- Pivot of a manipulator's shoulder, swinging slowly through 93°.
- Datum: outer face of the near support plate. The two plates are 15 mm thick and 140 mm apart, with 40 mm bores.
- Between them the arm turns on two bronze bushes of 40 mm bore. The near one lies 15.5 to 54.5 mm deep, and the far one mirrors it.
- A locking plate, 8 mm thick, lies on the near face. Its straight edge is 16 mm from the pin's axis. The pin must neither turn nor slide.
- Grease goes in from the near end through an M8 × 1 nipple, into the space between the bushes.
- Load: up to 100 kN across the pin, if the arm jams.
- 20 a year, in dusty halls.

Each bush passes half the load to its support plate over a lever of about 27.5 mm. That is 50 kN × 27.5 mm = 1.4 kNm, and 220 MPa in a 40 mm pin. I choose 42CrMo4, hardened, ground and chromed, because the surface has to survive dust and slow rubbing.

The pin is finished to 39.92 mm and is 187 mm long. It stands 15 mm out at the near end, where a milled slot 8.4 mm wide takes the locking plate. The slot's floor is 15.9 mm from the axis, so one plate stops both turning and sliding.

A 7 mm bore runs in from the nipple thread. A 4 mm cross hole leaves it 57 mm deep, just past the near bush's inner end at 54.5 mm. Grease therefore fills the space between the bushes and works outward, pushing dirt away. Both ends are chamfered 1 mm for fitting.

CAD program (CadQuery, mm):

```python
"""Shoulder pin."""

import cadquery as cq

PIN_PLAY = 0.08  # off the pin
CHEEK_T, CHEEK_GAP = 15, 140
KEEPER_T = 8
KEEPER_BITE = 4
KEEPER_PIN_OUT, GREASE_WAY, GREASE_DEEP = 15, 7, 57

CHEEK_SPAN = CHEEK_GAP + 2 * CHEEK_T
NIPPLE_THREAD, GREASE_CROSS, PIN_END_OUT = 8, 4, 2


def pivot_pin(d, span):
    """The fork's keeper face is z = 0. Grease goes from the nipple to the room between the two bushes."""
    r = (d - PIN_PLAY) / 2
    keeper_slot = cq.Workplane("XY", origin=(d / 2 - KEEPER_BITE - 0.1, 0, -0.2)).box(
        d, 2 * d, KEEPER_T + 0.4, centered=(False, True, False)
    )
    grease_cross = (
        cq.Workplane("XZ", origin=(0, 0, -GREASE_DEEP))
        .circle(GREASE_CROSS / 2)
        .extrude(d, both=True)
    )
    return (
        cq.Workplane("XY", origin=(0, 0, -span - PIN_END_OUT))
        .circle(r)
        .extrude(span + PIN_END_OUT + KEEPER_PIN_OUT)
        .faces("|Z")
        .edges()
        .chamfer(1)
        .faces(">Z")
        .workplane()
        .cboreHole(GREASE_WAY, 8, NIPPLE_THREAD, KEEPER_PIN_OUT + GREASE_DEEP + 3)
        .cut(keeper_slot)
        .cut(grease_cross)
    )


result = pivot_pin(40, CHEEK_SPAN)
```
